At a robot's elbow, two 40 × 62 × 12 bearings sit in the lower link, and the upper link's hub turns in them. This piece clamps the bearings' outer rings and shields them from a cleanroom.

Heights are from the lower link's top, which is a round boss 95 mm across with six M4 threads on an 82 mm circle. The upper outer ring ends at -2 mm, in a 73 mm recess that is 2.5 mm deep, and carries a laminated shim, which is peeled to 0.3 mm for rings of full width and left thicker for narrower ones; the clamp should nip them by 0.04 mm. The hub has a 46 mm shank and, from 1 to 6 mm, a 64 mm flange. The upper link's underside sweeps by at 6 mm. Payload and arm tip the joint with about 70 N m. Contact with moving parts is not allowed. Plan for 60 a year.

With only 6 mm between the links, clamp and shield have to share one thin ring. It is turned from 6061 tube, nose first, then countersunk.

The nose fits the 73 mm recess and is 1.74 mm long: 2 mm, less the 0.3 mm shim, plus the nip. Each ring may be up to 0.12 mm narrow, which would leave the pair loose under a fixed shim. So the depth to the upper ring and the nose are measured at each elbow, and the shim is peeled to their difference plus 0.04 mm: 0.3 to 0.54 mm. Its 56 mm bore leaves nearly 3 mm of width on the outer ring and clears the hub's shank by 5 mm.

Above, a 65 mm recess takes in the hub's flange with 0.5 mm beside and below it. The top is at 5.5 mm, 0.5 mm under the moving link. Dust from the bearings therefore has to go round the flange before it gets out, and nothing touches.

The 95 mm outside continues the link's boss without a step. If the cap took all of the 70 N m, the worst of the six M4 screws would see about 570 N, well below its preload. Countersunk heads are needed, since the other link passes half a millimetre above.

The part in build123d (millimetres):

```python
"""Elbow cap."""

import math
from typing import NamedTuple
from build123d import *

LEAD_IN = 0.5
RING_NIP = 0.04  # what a cap squeezes its outer rings by, when its flange seats
NIP_SHIM_T = 0.3
DOWEL_TRAVEL = 0.3  # each way, along a dowel's slot
GAP = 0.5  # labyrinth gap between pieces that move
PITCH = {3: 0.5, 4: 0.7, 5: 0.8, 6: 1, 8: 1.25}
CLEARANCE = {3: 3.4, 4: 4.5, 5: 5.5, 6: 6.6, 8: 9}
COUNTERBORE = {3: 6.5, 4: 8, 5: 10, 6: 11}
SUNK_HEAD = 2.24  # ISO 10642 head, in diameters
LINK1_Z = 385
LINK1_H = 67
ELBOW_R = 47.5
ELBOW_CAP_T = 5.5
ELBOW_BEARING_Z = 426
ELBOW_NOSE_D, ELBOW_CAP_CIRCLE = 73, 82
HUB_FLANGE_D = 64
HUB_FLANGE_T = 5


class Bearing(NamedTuple):
    bore: float
    outside: float
    width: float


ELBOW_BEARING = Bearing(40, 62, 12)


class Holes(NamedTuple):
    """Like holes. Each place is a mouth, with its z pointing out of the metal."""
    kind: str
    size: float
    depth: float
    places: list
    through: bool = True
    sunk: float = 0

    @property
    def seats(self):
        """Where the screws' heads bear."""
        return [place * Pos(0, 0, -self.sunk) for place in self.places]


def countersunk(size, depth, places):
    return Holes("countersink", size, depth, places)


def polar(r, angle):
    return r * math.cos(math.radians(angle)), r * math.sin(math.radians(angle))


def ring_of(d, count, start=0, step=None):
    return [polar(d / 2, start + k * (step or 360 / count)) for k in range(count)]


def on_top(points, z):
    return [Pos(x, y, z) for x, y in points]


def slot_mouths(holes):
    return [slot((-DOWEL_TRAVEL, 0), (DOWEL_TRAVEL, 0), holes.size).moved(place) for place in holes.places]


FROM_MOUTH = (Align.CENTER, Align.CENTER, Align.MAX)


def drill(*sets):
    """Cuts sets of holes in the part that is being built."""
    for holes in sets:
        size, screw_passes = holes.size, holes.kind in ("counterbore", "countersink")
        if holes.kind == "slot":
            for mouth in slot_mouths(holes):
                extrude(mouth, -holes.depth, mode=Mode.SUBTRACT)
            continue
        with Locations(*holes.places):
            Cylinder((CLEARANCE[size] if screw_passes else size) / 2, holes.depth, align=FROM_MOUTH, mode=Mode.SUBTRACT)
            if holes.kind == "counterbore":
                Cylinder(COUNTERBORE[size] / 2, holes.sunk, align=FROM_MOUTH, mode=Mode.SUBTRACT)
            elif holes.kind == "countersink":
                Cone(size / 2, SUNK_HEAD * size / 2, (SUNK_HEAD - 1) * size / 2, align=FROM_MOUTH, mode=Mode.SUBTRACT)
            elif holes.kind == "tap" and not holes.through:
                Cylinder((size - PITCH[size]) / 2, holes.depth + 3 * PITCH[size], align=FROM_MOUTH, mode=Mode.SUBTRACT)
            elif holes.kind == "ream" and not holes.through:
                Cylinder(round(size - 0.2, 1) / 2, holes.depth + 1, align=FROM_MOUTH, mode=Mode.SUBTRACT)


def section(bottom, outside, inside=((0, None),), lead_in=LEAD_IN, rim=None):
    """Half section (r, z) of a turned piece. Both lists go up in steps of (diameter, z of the step's top; None for the piece's top).
    Every edge gets a lead-in, except those of a thread relief; rim: a larger one on the top's outer edge."""
    top = outside[-1][1]

    def chain(steps):
        tops = [top if z is None else z for _, z in steps]
        return [(d / 2, z) for (d, _), low, high in zip(steps, [bottom, *tops], tops) for z in (low, high)]

    reliefs = {z for a, b, c in zip(outside, outside[1:], outside[2:]) if a[0] > b[0] < c[0] and b[1] - a[1] < 4 for z in (a[1], b[1])}
    outer = chain(outside)
    points, result = outer + chain(inside)[::-1], []
    for k, here in enumerate(points):
        back, on = Vector(points[k - 1]) - Vector(here), Vector(points[(k + 1) % len(points)]) - Vector(here)
        if here[0] and on.cross(back).Z > 0 and not (k < len(outer) and here[1] in reliefs):
            size = min(rim if rim and k == len(outer) - 1 else lead_in, 0.6 * back.length, 0.6 * on.length)
            result += [tuple(Vector(here) + way.normalized() * size)[:2] for way in (back, on)]
        else:
            result.append(here)
    return result


def lathe_sketch(points):
    with BuildSketch(Plane.XZ) as sketch:
        Polygon(*points, align=None)
    return sketch.sketch


def slot(start, end, width):
    with BuildSketch() as sketch:
        SlotCenterPoint(((start[0] + end[0]) / 2, (start[1] + end[1]) / 2), end, width)
    return sketch.sketch


ELBOW_CAP_BOLTS = ring_of(ELBOW_CAP_CIRCLE, 6, 30)
ELBOW_SEAT_Z, ELBOW_LIP_D = ELBOW_BEARING_Z - LINK1_Z, 56
ELBOW_NOSE_Z = ELBOW_SEAT_Z + 2 * ELBOW_BEARING.width - GAP
ELBOW_CAP = section(ELBOW_NOSE_Z + GAP - LINK1_H + NIP_SHIM_T - RING_NIP, [(ELBOW_NOSE_D - 0.1, 0), (2 * ELBOW_R, ELBOW_CAP_T)],
                    [(ELBOW_LIP_D, ELBOW_CAP_T - HUB_FLANGE_T), (HUB_FLANGE_D + 2 * GAP, None)], 0.3)
ELBOW_CAP_HOLES = countersunk(4, ELBOW_CAP_T, on_top(ELBOW_CAP_BOLTS, ELBOW_CAP_T))

with BuildPart() as cap:
    revolve(lathe_sketch(ELBOW_CAP), Axis.Z)
    drill(ELBOW_CAP_HOLES)

result = cap.part
```
